- Anchors one threaded rod that pushes an idler outward to tighten a rubber track.
- It stands on the flat vertical cheek of a steel track beam. The cheek is 3 mm thick and is flat from 40 mm below to 39 mm above the rod's height.
- The M10 rod runs parallel to the cheek, with its axis 17 mm from it.
- A 16 mm hexagon nut bears on each face of the lug and must turn freely beside the cheek.
- Worst load: 1,333 N along the rod, from the track drive's peak pull.
- Mud, water and stones.
- 2,400 a year.

The rod pushes square to the lug's face, so the lug is a short cantilever and needs thickness. It is laser-cut from 6.35 mm S235.

The base is 40 mm wide. The bending moment there is 1,333 N x 17 mm = 22.7 N m, which on a section modulus of 269 mm³ gives 84 MPa against a yield of 235.

Towards the rod the moment falls, so the sides taper to a 12 mm radius round an 11 mm hole. That head still covers the nut, which measures 18.5 mm over its corners. The nut's corners pass the cheek with about 8 mm to spare. The outline is symmetrical, so one piece serves every place.

CAD program (FreeCAD, mm):

```python
"""Tension lug."""

import math
import FreeCAD as App
import Part
from FreeCAD import Vector

THICK = 6.35
CLEAR = {3: 3.4, 4: 4.5, 5: 5.5, 6: 6.6, 8: 9, 10: 11, 12: 13}  # bolt holes
TENSION_OFF = 17
Z = Vector(0, 0, 1)


def tangents(a, ra, b, rb):
    """The outer tangent from circle a to circle b, on the right-hand side."""
    a, b = Vector(*a), Vector(*b)
    length = (b - a).Length
    way = (b - a) * (1 / length)
    lean = (ra - rb) / length
    out = way * lean + way.cross(Z) * math.sqrt(1 - lean**2)
    return a + out * ra, b + out * rb


def ear(base, reach, r):
    """A lug that stands on the x axis and tapers to a round end."""
    foot, top = tangents((base / 2, 0, 0), 0, (0, reach, 0), r)
    top_left = Vector(-top.x, top.y, 0)
    foot_left = Vector(-foot.x, 0, 0)
    outline = Part.Wire([
        Part.LineSegment(foot_left, foot).toShape(),
        Part.LineSegment(foot, top).toShape(),
        Part.Arc(top, Vector(0, reach + r, 0), top_left).toShape(),
        Part.LineSegment(top_left, foot_left).toShape(),
    ])
    return Part.Face(outline)


lug = ear(40, TENSION_OFF, 12).extrude(Vector(0, 0, THICK))
lug = lug.cut(Part.makeCylinder(CLEAR[10] / 2, THICK + 2, Vector(0, TENSION_OFF, -1)))

result = lug.translated(Vector(0, 0, -THICK / 2))
Part.show(result)
```
